- Outer cover of the light on the right side of a robot's head. The light should show as slanted stripes.
- Datum: centre of the light, seen from the side.
- It is glued into an opening in the face shell. The opening's outline, 20 mm off the head's middle, wraps three circles and narrows outward by 0.6°: radius 52.1 at the datum; radius 31.1 at 12.5 mm back, 24 mm down; radius 31.1 at 24 mm back, 24 mm up. Toward the back it overlaps the removable rear shell, which has its own clearance.
- Outside, it continues the curved surface of the head.
- Behind it lies an LED ring, 44 mm inside and 60 mm outside, on a diffuser that is glued to the cover. The diffuser's bars will be made to fill your openings.
- One per robot, so 150 a year; painted black.

A painted cover can't pass light, so the stripes are slots and the diffuser shines through them. I mould the cover in PC-ABS with the mould opening sideways, so the slots lie along the pull and need no slides.

There are eight slots at a pitch of 10 mm, sloping at 55°. With draft they are about 5.3 mm wide at the surface, which leaves webs of about 4.7 mm in a wall of 2.5 mm. The slots get shorter toward the edges, so a closed rim remains to be glued. They spread well past the 60 mm LED ring, and the diffuser has to carry the light to the outer ones.

The outline is 0.1 mm smaller than the opening all round, for the adhesive. Only the face shell holds it, so the rear shell can still be taken off.

The part in FreeCAD (millimetres):

```python
"""Right ear cover.

Drawn in the robot's frame: x from the head's middle to the robot's left, y to the back, z up from the floor.
The centre of the light is at y = -46, z = 1578. The cover is drawn for the left side, and mirrored at the end.
"""

import math
import FreeCAD as App
import Part
from FreeCAD import Vector


def polar(r, degrees, u=0, v=0):
    return u + r * math.cos(math.radians(degrees)), v + r * math.sin(math.radians(degrees))


HEIGHT = 1690
WALL = 2.5
DRAFT = 0.6
HEAD_ROWS = [(1478, -44, 44, -119, 18, 2.8, 2.6), (1503, -59, 59, -121, 44, 2.7, 2.4), (1540, -74, 74, -124, 66, 2.6, 2.3), (1580, -81, 81, -125, 77, 2.5, 2.2), (1604, -81, 81, -123, 78, 2.4, 2.2), (HEIGHT, -81, 81, -122, 78, 2.3, 2.2)]
EAR = (-46, 1578, 42, 50)


def belt(x, wheels):
    """The outline at x of tangents and arcs run anticlockwise round circles (y, z, r)."""
    runs = []
    for (u, v, r), (p, q, s) in zip(wheels, wheels[1:] + wheels[:1]):
        heading = math.atan2(q - v, p - u) - math.asin((s - r) / math.hypot(p - u, q - v))
        out = Vector(0, math.sin(heading), -math.cos(heading))
        runs.append((Vector(x, u, v) + out * r, Vector(x, p, q) + out * s, heading))
    edges = []
    for (u, v, r), (_, arrive, before), (leave, end, after) in zip(wheels, runs[-1:] + runs, runs):
        half = before + ((after - before) % math.tau) / 2
        middle = Vector(x, u + r * math.sin(half), v - r * math.cos(half))
        edges.append(Part.Arc(arrive, middle, leave).toShape())
        edges.append(Part.LineSegment(leave, end).toShape())
    return Part.Wire(edges)


def drafted(a, b, wheels, angle=DRAFT):
    """A prism along x that has the belt's size at a, and narrows toward b."""
    inset = (b - a) * math.tan(math.radians(angle))
    narrow = [(u, v, r - inset) for u, v, r in wheels]
    return Part.makeLoft([belt(a, wheels), belt(b, narrow)], True, True)


def section(z, x0, x1, y0, y1, front, back, count=28):
    """The closed outline at height z. Fullness: 2 an ellipse, 3 full, 6 nearly square."""
    points, middle = [], (y0 + y1) / 2
    for k in range(count):
        c, s = polar(1, 90 + (k + 1.5) * 360 / count)
        n = front if s < 0 else back
        r = (abs(c) ** n + abs(s) ** n) ** (-1 / n)
        points.append(Vector((x0 + x1 + (x1 - x0) * r * c) / 2, middle + (y1 - y0) / 2 * r * s, z))
    curve = Part.BSplineCurve()
    curve.interpolate(Points=points, PeriodicFlag=True, Parameters=[float(k) for k in range(count + 1)])
    return Part.Wire([curve.toShape()])


def rounded(row, depth):
    """Rows that close an end over depth: x and y shrink as on a circle."""
    z, x0, x1, y0, y1, *n = row
    x, y, out = (x0 + x1) / 2, (y0 + y1) / 2, []
    for f in (0.1, 0.2, 0.35, 0.5, 0.65, 0.78, 0.88, 0.95, 0.99, 1):
        out.append((z + depth * (1 - math.sqrt(1 - f * f)), x + (x0 - x) * f, x + (x1 - x) * f, y + (y0 - y) * f, y + (y1 - y) * f, *n))
    return out


def even(rows, step):
    """Rows at even steps, on curves that pass through the given ones and never overshoot them."""
    steps = [math.hypot(b[0] - a[0], max(abs(v - u) for u, v in zip(a[1:5], b[1:5]))) for a, b in zip(rows, rows[1:])]
    rates = [[(v - u) / h for u, v in zip(a, b)] for a, b, h in zip(rows, rows[1:], steps)]
    slopes = [rates[0], *([2 * p * q / (p + q) if p * q > 0 else 0 for p, q in zip(a, b)] for a, b in zip(rates, rates[1:])), rates[-1]]
    run, out = [0], []
    for h in steps:
        run.append(run[-1] + h)
    count = min(max(round(run[-1] / step), 12), 36)
    for i in range(count):
        s = i * run[-1] / (count - 1)
        k = min(sum(1 for start in run if start <= s), len(steps)) - 1
        t, h = (s - run[k]) / steps[k], steps[k]
        out.append([(1 + 2 * t) * (1 - t) ** 2 * a + t * (1 - t) ** 2 * h * p + t * t * (3 - 2 * t) * b + t * t * (t - 1) * h * q for a, b, p, q in zip(rows[k], rows[k + 1], slopes[k], slopes[k + 1])])
    return out


def head_body(wall=0, top=80, step=16):
    """The solid that lies wall under the head's outer face; a room runs past the open bottom."""
    rows, last = [], len(HEAD_ROWS) - 1
    for k, r in enumerate(HEAD_ROWS):
        a, b = HEAD_ROWS[max(k - 1, 0)], HEAD_ROWS[min(k + 1, last)]
        sides = [r[i] + wall * math.hypot(1, (b[i] - a[i]) / (b[0] - a[0])) * (1 if i % 2 else -1) for i in range(1, 5)]
        rows.append((r[0], *sides, *r[5:]))
    rows[0] = (rows[0][0] - wall / 10, *rows[0][1:])
    end = (rows[-1][0] - wall, *rows[-1][1:])
    rows = rows[:-1] + rounded(end, wall - top)[::-1]
    return Part.makeLoft([section(*row) for row in even(rows, step)], True, False, False, 8)


def ear_zone():
    """An egg that is tallest at the head's seam."""
    y, z, *_ = EAR
    return drafted(20, 130, [(y, z, 52), (-33.5, z - 24, 31), (-22, z + 24, 31)])


def ear_stripes(width):
    y, z, a, b = EAR
    stripes = []
    for across in range(-35, 36, 10):
        half = math.sqrt(1 - (across / (a + 1)) ** 2) * b - 6
        u, v = polar(across, 145, y, z)
        stripes.append(drafted(50, 90, [(*polar(-half, 55, u, v), width / 2), (*polar(half, 55, u, v), width / 2)]))
    return stripes


def make_left_ear_cover():
    """A piece of its own, since its slots lie across the face shell's pull"""
    cover = head_body().common(ear_zone()).cut(head_body(WALL))
    for stripe in ear_stripes(5.9):
        cover = cover.cut(stripe)
    return cover


piece = make_left_ear_cover()

result = piece.mirror(Vector(0, 0, 0), Vector(1, 0, 0))
Part.show(result)
```
